The sloping front of a hospital control box needs something to lift it by, one on each side of the controls. The panel is 1.5 mm sheet steel and is flat for about 130 mm along the slope; its tallest control, a knob, stands 19 mm proud. The box weighs about 4 kg, and a careless pull on one side may reach 100 N. Gloved fingers must fit behind, and the surface is wiped with disinfectant. M4 x 8 screws are to fix it to the panel. With a pair on each box, 600 are needed a year.

A bow of round bar gives a smooth grip and also guards the knob when the box is set down on its face. It is bent from 8 mm S235 rod and painted. Casting or moulding would add a tool for a shape that needs only two bends.

The ends are 110 mm apart on centres, 118 mm overall, within the flat of the panel. The grip's centre line stands 30 mm out. That leaves 26 mm behind it for fingers, and its outer edge at 34 mm lies well beyond the 19 mm knob.

Each end is tapped M4, 8 mm deep, and screwed from behind, so nothing shows or catches dirt in front. Through the 1.5 mm panel, an M4 x 8 screw still has 6.5 mm of thread. The bends have a 14 mm centre-line radius, which leaves 16 mm straight at each end, enough for the drilled hole.

A 100 N pull at the middle bends the bar with at most 100 N x 110 mm / 4 = 2750 N mm, as if its ends were free to tilt. 2750 N mm / 50 mm³ = 55 MPa, far below the 235 MPa at which S235 yields.

The part in CadQuery (millimetres):

```python
"""Handle."""

import cadquery as cq

PITCH = {2: 0.4, 3: 0.5, 4: 0.7, 5: 0.8, 6: 1, 8: 1.25, 10: 1.5}
HANDLE_D = 8
HANDLE_L = 110
HANDLE_OUT = 30
BEND_R = 14


def tapped(d, depth):
    """A blind thread, with its core hole below."""
    core = d - PITCH[d]
    core_depth = depth + 2 * PITCH[d]
    return (
        cq.Workplane("XZ")
        .polyline([
            (0, 0),
            (d / 2, 0),
            (d / 2, depth),
            (core / 2, depth),
            (core / 2, core_depth),
            (0, core_depth + 0.3 * core),
        ])
        .close()
        .revolve(360, (0, 0, 0), (0, 1, 0))
    )


HANDLE_PATH = (
    cq.Workplane("YZ")
    .moveTo(-HANDLE_L / 2, 0)
    .lineTo(-HANDLE_L / 2, HANDLE_OUT - BEND_R)
    .tangentArcPoint((-HANDLE_L / 2 + BEND_R, HANDLE_OUT), relative=False)
    .lineTo(HANDLE_L / 2 - BEND_R, HANDLE_OUT)
    .tangentArcPoint((HANDLE_L / 2, HANDLE_OUT - BEND_R), relative=False)
    .lineTo(HANDLE_L / 2, 0)
)

part = (
    cq.Workplane("XY", origin=(0, -HANDLE_L / 2, 0))
    .circle(HANDLE_D / 2)
    .sweep(HANDLE_PATH)
)
for side in (1, -1):
    part = part.cut(tapped(4, 8).translate((0, side * HANDLE_L / 2, 0)))

result = part
```
